The lid of our controller case is screwed down at the sides and rear only, so its front edge needs support from below across the full width. At worst the bearer takes 19 N, the whole weight of a fixture standing on the lid. It should give less than 0.2 mm.

Datum: the middle of the case's height and width. The lid's underside is 86.3 mm above it. The only fixings are two M5 screws at (±205, 52.5), which already run front to back through the panel and the side walls' flanges. Your part goes on behind those flanges, which are 1.2 mm thick. The side walls also have top flanges that start 4 mm behind the panel and reach in to x = ±198, and you can't overlap those. The side walls stand at x = ±211.8. A touchscreen and its clamps reach up to y = 54 behind the panel, so stay above that between x = ±185. Ten a year, indoors.

The support must be at the top, but its screws sit 34 mm lower. So the part is a beam with an ear at each end: a web 420 mm long and 25 high, and ears 17 wide and 42 high that hang on the M5 screws through 5.5 mm holes.

A 15 mm flange along the top carries the lid. It is 392 mm long and ends 2 mm short of the side walls' flanges. Web and flange form an angle, which also moves sideways under a load from above, so its effective second moment is about 3,260 mm⁴. With 19 N in the middle of 410 mm it bends 19 x 410³ / (48 x 210,000 x 3,260) = 0.04 mm.

The angle twists too. The lid sags behind it and can press on the flange's rear edge, 14 mm behind the middle of the web's sheet. With a torsion constant of 101 mm⁴ that edge sinks another 19 x 14² x 410 / (4 x 80,000 x 101) = 0.05 mm. Together that is 0.09 mm, which meets the 0.2 mm. This is why the sheet is 2 mm thick: in 1.2 mm, like the side walls' flanges, the same sums give 0.29 mm and miss by 0.09 mm. The ears pass 0.8 mm in front of the side walls' top flanges.

It is 2 mm DC01 steel, laser-cut, folded once and powder coated, with the screw seats masked. Relief slots 1.5 mm wide free the ends of the fold. The web's lower edge is at y = 61, which clears the screen's clamps by 7 mm.

The model, in FreeCAD:

```python
"""Lid bearer."""

import math

import FreeCAD as App
import Part
from FreeCAD import Vector

CLEAR = {3: 3.4, 4: 4.5, 5: 5.5, 6: 6.6}  # clearance holes
SHEET = 2  # in 1.2 the lid would twist the angle too far
CASE_SHEET = 1.2  # lid and floor
BEND_R = 1.2
BEND_ZONE = BEND_R + SHEET
RELIEF_W, RELIEF_D = 1.5, 4  # slots beside a flange, so that its corners don't tear
CASE_H = 175
WALL_H = CASE_H - 2 * CASE_SHEET
FLANGE = 15
BEARER_W, BEARER_H, BEARER_EAR = 420, 25, (17, 42)  # carries the lid's front edge
REAR_FLANGE_W = 392
HANDLE_X = 205
HANDLE_SPAN = 105
HANDLE_AT = [(s * HANDLE_X, t * HANDLE_SPAN / 2) for s in (-1, 1) for t in (-1, 1)]


def flange(at, width, height):
    """A bend and its leg; at is the middle of its outer corner."""
    def point(inward, up):
        return at + Vector(-width / 2, -inward, up)

    def bend(radius):
        mid = BEND_ZONE - radius * math.sqrt(0.5)
        return point(BEND_ZONE, BEND_ZONE - radius), point(mid, mid), point(BEND_ZONE - radius, BEND_ZONE)

    outer = bend(BEND_ZONE)
    inner = bend(BEND_R)
    leg = Part.makePolygon([outer[2], point(0, height), point(SHEET, height), inner[2]])
    profile = Part.Wire([
        Part.Arc(*outer).toShape(),
        *leg.Edges,
        Part.Arc(*reversed(inner)).toShape(),
        Part.LineSegment(inner[0], outer[0]).toShape(),
    ])
    return Part.Face(profile).extrude(Vector(width, 0, 0))


def bearer_web():
    """Hangs by its ears on the two M5 screws."""
    top = WALL_H / 2
    ear_w, ear_h = BEARER_EAR
    web = Part.makeBox(BEARER_W, BEARER_H, SHEET, Vector(-BEARER_W / 2, top - BEARER_H, 0))
    ears = [Part.makeBox(ear_w, ear_h, SHEET, Vector(x, top - ear_h, 0))
            for x in (-BEARER_W / 2, BEARER_W / 2 - ear_w)]
    web = web.multiFuse(ears).removeSplitter()
    corners = [e for e in web.Edges if e.BoundBox.ZLength > SHEET / 2]
    web = web.makeFillet(2, corners)

    cuts = [Part.makeBox(REAR_FLANGE_W, 2 * BEND_ZONE, SHEET, Vector(-REAR_FLANGE_W / 2, top - BEND_ZONE, 0))]
    for x in (-REAR_FLANGE_W / 2 - RELIEF_W, REAR_FLANGE_W / 2):
        cuts.append(Part.makeBox(RELIEF_W, 2 * RELIEF_D, SHEET, Vector(x, top - RELIEF_D, 0)))
    for x, y in HANDLE_AT:
        if y > 0:
            cuts.append(Part.makeCylinder(CLEAR[5] / 2, SHEET, Vector(x, y, 0)))
    for tool in cuts:
        web = web.cut(tool)
    return web


web = bearer_web()
sheet = web.fuse(flange(Vector(0, WALL_H / 2, 0), REAR_FLANGE_W, FLANGE))

result = sheet.removeSplitter()
Part.show(result)
```
